Each undriven front wheel runs on two 6204 bearings, 20 × 47 × 14 mm, whose inner rings are clamped along a fixed 20 mm spindle by a nut. From the hub's inboard end, the outer rings seat at 0–14 and 36–50 mm, with a 42 mm bore between them. Something has to pass the clamp force, up to 20 kN, from one inner ring to the other without loading the balls. The inner rings are 28.6 mm across, and the seals beside them must not be touched. Sixty a year are needed, inside the hub between the two sealed bearings.

This ring's length is its main duty. The outer rings stand 22 mm apart against the hub's shoulders, so the inner rings must be held 22 mm apart too. A shorter ring would let the nut squeeze the bearings against each other.

The outside is 26 mm, which keeps it 1.3 mm inside the edge of the inner rings and clear of the seals. A 20.2 mm bore slips over the spindle. Its outer edges are broken by 0.4 mm, and the inner rings' own corners take at least 1 mm at the bore, so each end face touches only between 22 and 25.2 mm. That is 119 mm², which 20 kN presses with 169 MPa. With the largest corner, 1.5 mm, it is 83 mm² and 240 MPa, still under C45's yield point of over 300 MPa.

It is turned from bright bar and blackened against rust in storage. Both faces have to be flat and parallel, since they align the inner rings.

The model, in build123d:

```python
"""Hub spacer."""

from build123d import *

HUB_LENGTH = 50
B6204 = (20, 47, 14, 28.6)


def rounded(points, radius=0):
    """A face through corners (x, y) or (x, y, radius of that corner)."""
    face = Face(Wire.make_polygon([(*p[:2], 0) for p in points]))
    for p in points:
        if r := (p[2] if len(p) > 2 else radius):
            face = face.fillet_2d(r, [face.vertices().sort_by_distance((*p[:2], 0))[0]])
    return face if face.normal_at().Z > 0 else -face


def bushing(outside, bore, length, edge=0.4):
    """Half section of a plain ring with broken outer edges."""
    return [(bore, 0), (outside - 2 * edge, 0), (outside, edge), (outside, length - edge), (outside - 2 * edge, length), (bore, length)]


HUB_SPACER = (26, 20.2, HUB_LENGTH - 2 * B6204[2])
profile = bushing(*HUB_SPACER)

with BuildPart() as piece:
    revolve(Plane.XZ * rounded([(d / 2, z) for d, z in profile]), Axis.Z)

result = piece.part
```
